This is the middle of a closed servo motor's body. It holds the stator, carries off its heat (about 40 W) and keeps two bearing carriers in line. Datum: front joint face on the shaft axis, Y up, depths rearward.

- Front carrier: 42 mm spigot, 5 long, then a 38 mm hub to depth 13.5. M3 screws at (±12.5, ±21.3) reach 6.3 in; a 2 mm pin at (21.3, −12.5) reaches 3.5 in.
- Stator: steel, 46.08 mm across, depth 22.5 to 62.5, torque 1.6 N m. Its front insulation is 43.5 mm across, with a round lug of radius 4.8, 3 high, centred 17.8 above the axis.
- Rear carrier at depth 75: 46 mm spigot, 4 long. M3 screws at (±18.4, ±18.4) reach 6 in; pin at (−22, −13.5), 3.5 in.
- M5 mounting screws on a 63 mm circle, at 45°, enter from behind the front carrier.

Stay within 55 mm square. Splashes, 100 °C. 1,500 a year.

Heat and a round steel stack call for an aluminium sleeve that grips all round. I take an extruded hollow profile in 6061-T6, 50 mm across flats: boring solid bar would waste most of it, and 1,500 a year doesn't carry a casting tool.

The bore is 46 mm, so the stack sits 0.08 mm tight. Heated by 160 K, the bore grows 46 × 23e-6 × 160 = 0.17 mm and the stack drops in. The wall is 2 mm at the flats, and the threads lie where the corners give more.

In front the bore steps to 44 and then 42 mm. The step at depth 22.5 stops the stack, and a 10 mm round notch in it takes the lug and sets the angle.

The corners are turned to 56.5 mm in front but stay at 60 mm round the rear threads. That leaves 2.5 mm of metal outside each thread instead of 0.7. Four scallops of 6 mm radius make room for the M5 heads.

The part in OpenSCAD (millimetres):

```openscad
// Housing.

$fn = 96;
ROUND_FN = 192; // of the large diameters
eps = 0.01;

LEAD_IN = 0.5;
POINT_ANGLE = 140; // of the drills
RELIEF_W = 1; // at shoulders that a sharp or ground face runs into
RELIEF_DEEP = 0.2;
SCREW_D = 3;
PITCH = 0.5;
TAP_DEEP = 7.5;
DRILL_PAST = 2; // below a blind thread
DOWEL_D = 2;
FRONT_DOWEL_AT = [21.3, -12.5];
REAR_DOWEL_AT = [-22, -13.5];
DOWEL_REAM_DEEP = 4;
MOUNT_CIRCLE = 63;
FLANGE_SCREW_AT = [12.5, 21.3];
// the profile, across flats and across corners
BODY_W = 50;
BODY_CORNER_D = 60;
HOUSING_L = 75;
// the corners are turned off behind the flange
TURNED_D = 56.5;
TURNED_L = 53;
TURNED_BLEND_R = 18;
// room for the mounting screws; the run-out's radius and angle
SCALLOP_R = 6;
SCALLOP_L = 19;
SCALLOP_RUN_R = 20;
SCALLOP_RUN = 40;
// for the flange's spigot, the stator's end cap and its stack
FRONT_BORE = 42;
FRONT_BORE_L = 11;
CAP_BORE = 44;
STATOR_BORE = 46;
SHOULDER_EDGE = 0.3; // leads the end cap in
// a round notch in the top of the shoulder clocks the stator; its centre above the axis
CLOCK_D = 10;
CLOCK_AT = 17.8;
CLOCK_DEEP = 3.5;
BLOCK_SCREW_AT = [18.4, 18.4];
STACK_FROM = 22.5;

// A place and its three mirror images.
module four(spot) {
    for (i = [-1, 1], j = [-1, 1])
        translate([i * spot[0], j * spot[1], 0]) children();
}

// Length of a drill's point.
function point_of(d) = d / 2 / tan(POINT_ANGLE / 2);

// A drilled hole from z = 0 downward.
module blind_hole(d, deep) {
    rotate_extrude()
        polygon([[0, eps], [0, -deep - point_of(d)], [d / 2, -deep], [d / 2, eps]]);
}

module tapped_hole(d) {
    blind_hole(d - PITCH, TAP_DEEP + DRILL_PAST);
    translate([0, 0, -TAP_DEEP]) cylinder(d = d, h = TAP_DEEP + eps);
}

module body_outline() {
    intersection() {
        square(BODY_W, center = true);
        circle(d = BODY_CORNER_D, $fn = ROUND_FN);
    }
}

// What is turned off the corners.
module turned_off() {
    rotate_extrude($fn = ROUND_FN)
        intersection() {
            union() {
                translate([TURNED_D / 2 + TURNED_BLEND_R, -TURNED_L]) circle(TURNED_BLEND_R);
                translate([TURNED_D / 2, -TURNED_L]) square([2 * TURNED_BLEND_R, TURNED_L + eps]);
            }
            translate([0, -HOUSING_L]) square([BODY_CORNER_D / 2 + 1, HOUSING_L + 1]);
        }
}

// What the ball mill takes from one corner.
module scallop() {
    translate([MOUNT_CIRCLE / 2, 0, -SCALLOP_L - eps])
        cylinder(r = SCALLOP_R, h = SCALLOP_L + 1 + eps);
    translate([MOUNT_CIRCLE / 2 + SCALLOP_RUN_R, 0, -SCALLOP_L])
        rotate([90, 180, 0])
            rotate_extrude(angle = SCALLOP_RUN)
                translate([SCALLOP_RUN_R, 0]) circle(SCALLOP_R);
}

// stepped bore with the stator's shoulder
module bore() {
    c = LEAD_IN;
    rotate_extrude($fn = ROUND_FN)
        polygon([
            [0, eps],
            [FRONT_BORE / 2 + c, eps],
            [FRONT_BORE / 2 + c, 0],
            [FRONT_BORE / 2, -c],
            [FRONT_BORE / 2, -FRONT_BORE_L],
            [CAP_BORE / 2, -FRONT_BORE_L],
            [CAP_BORE / 2, SHOULDER_EDGE - STACK_FROM],
            [CAP_BORE / 2 + SHOULDER_EDGE, -STACK_FROM],
            [STATOR_BORE / 2 + RELIEF_DEEP, -STACK_FROM],
            [STATOR_BORE / 2 + RELIEF_DEEP, -STACK_FROM - RELIEF_W],
            [STATOR_BORE / 2, -STACK_FROM - RELIEF_W],
            [STATOR_BORE / 2, c - HOUSING_L],
            [STATOR_BORE / 2 + c, -HOUSING_L],
            [STATOR_BORE / 2 + c, -HOUSING_L - eps],
            [0, -HOUSING_L - eps]
        ]);
}

difference() {
    translate([0, 0, -HOUSING_L]) linear_extrude(HOUSING_L) body_outline();
    turned_off();
    for (a = [45 : 90 : 315]) rotate([0, 0, a]) scallop();
    bore();
    // the shoulder's notch
    translate([0, CLOCK_AT, -STACK_FROM - eps]) cylinder(d = CLOCK_D, h = CLOCK_DEEP + eps);
    four(FLANGE_SCREW_AT) tapped_hole(SCREW_D);
    translate([0, 0, -HOUSING_L])
        four(BLOCK_SCREW_AT) rotate([180, 0, 0]) tapped_hole(SCREW_D);
    translate(FRONT_DOWEL_AT) blind_hole(DOWEL_D, DOWEL_REAM_DEEP);
    translate([REAR_DOWEL_AT[0], REAR_DOWEL_AT[1], -HOUSING_L])
        rotate([180, 0, 0]) blind_hole(DOWEL_D, DOWEL_REAM_DEEP);
}
```
